A laser safety window must be held against the inside of a 1.5 mm steel panel so firmly that no light passes round it. Design what holds it.

Datum: the window's centre. The panel's opening is 600 x 410 mm with 10 mm corners. The acrylic pane is 680 x 490 x 5 mm. It comes with ten 9 mm holes for M6 screws: at 0 and 245 mm to each side, 228 mm above and below; and at 323 mm to each side, 130 mm above and below. The pane grows with heat and must be free to slide a little. Door ribs leave a space of 836 x 616 mm, centred on the window.

Spatter may strike the inner side. The view must stay fully open. We need 800 a year.

Acrylic cracks if screw heads press on it at ten points, so the load must be spread. A flat frame right round the pane does that. It lies 5 mm off the panel, so it does not close the pane's edge; light is stopped by the pane's 40 mm border, which the frame presses flat on the panel.

The frame is laser-cut from 2 mm S235. Its opening matches the panel's, 600 x 410 mm with 10 mm corners, so it takes nothing from the view. Outside it is 686 x 496 mm, which covers the pane's edge by 3 mm all round and fits between the ribs.

Its ten holes are 6.6 mm, close on the M6 screws, while the pane's 9 mm holes leave it room to grow. The screws stand 20 mm from the outer edge and are at most 260 mm apart. Between them the thin frame can bow slightly, so they are tightened evenly and lightly. One ring from one sheet has no joints, and its drop-out can be used for smaller parts.

The model, in CadQuery:

```python
"""Window clamp."""

import cadquery as cq

CLEAR = {3: 3.4, 4: 4.5, 5: 5.5, 6: 6.6, 8: 9, 10: 11, 12: 13, 16: 17.5}

WINDOW = (600, 410)
CLAMP_T = 2
WINDOW_SCREWS = [(x, y) for x in (-245, 0, 245) for y in (228, -228)] + [
    (x, y) for x in (323, -323) for y in (130, -130)
]

window = (
    cq.Workplane("XY")
    .rect(*WINDOW)
    .extrude(CLAMP_T)
    .edges("|Z")
    .fillet(10)
)

clamp = (
    cq.Workplane("XY")
    .rect(WINDOW[0] + 2 * 43, WINDOW[1] + 2 * 43)
    .extrude(CLAMP_T)
    .edges("|Z")
    .fillet(5)
    .cut(window)
)

screw_holes = (
    cq.Workplane("XY")
    .pushPoints(WINDOW_SCREWS)
    .circle(CLEAR[6] / 2)
    .extrude(CLAMP_T)
)

result = clamp.cut(screw_holes)
```
